- Two 608 ball bearings sit on an 8 mm shaft, with facing sides 4 mm apart. This part keeps their inner rings at that distance.
- The inner rings are 12.5 mm outside. The part must not touch the seals or outer rings.
- A fixed circlip lies round it, with lugs that reach in to 14.6 mm diameter.
- It turns with the shaft at 45 rpm, in a greased and sealed space.
- An outward pull on the wheel sends 110 N through it, from one inner ring to the other.
- It slides on by hand during assembly.
- 40,000 a year.

Only the length and the squareness of the ends matter here, because they line up the two inner rings. Turning from free-cutting bar and facing both ends gives that cheaply. The sealed, greased space asks for no special corrosion protection.

The sleeve is 4 mm long. Its 8.1 mm bore slides over the 8 mm shaft without a press. At 11.5 mm outside it stays within the 12.5 mm inner rings, clear of the seals, and passes the circlip's lugs with about 1.5 mm to spare.

Chamfers of 0.3 mm remove the burrs that could hold a ring off its face. They leave about 34 mm² of contact, so 110 N presses with only 3 MPa. Hardening would bring nothing.

CAD program (OpenSCAD, mm):

```openscad
// Bearing spacer.

$fn = 96;

LEAD = 0.3;
HUB_END = 16;
PILOT_L = 4;
BEARING_WIDTH = 7;  // 608
OUTER_BEARING_AT = 2;  // it is held both ways, and the inner bearing floats
SPACER_AT = OUTER_BEARING_AT + BEARING_WIDTH;
INNER_BEARING_AT = HUB_END + PILOT_L - BEARING_WIDTH;
// between the inner rings
SPACER_D = 11.5;
SPACER_BORE = 8.1;
SPACER_L = INNER_BEARING_AT - SPACER_AT;

module tube(outside, bore, length, edge) {
    ro = outside / 2;
    ri = bore / 2;
    rotate_extrude()
        polygon([
            [ri + edge, 0],
            [ro - edge, 0],
            [ro, edge],
            [ro, length - edge],
            [ro - edge, length],
            [ri + edge, length],
            [ri, length - edge],
            [ri, edge]
        ]);
}

tube(SPACER_D, SPACER_BORE, SPACER_L, LEAD);
```
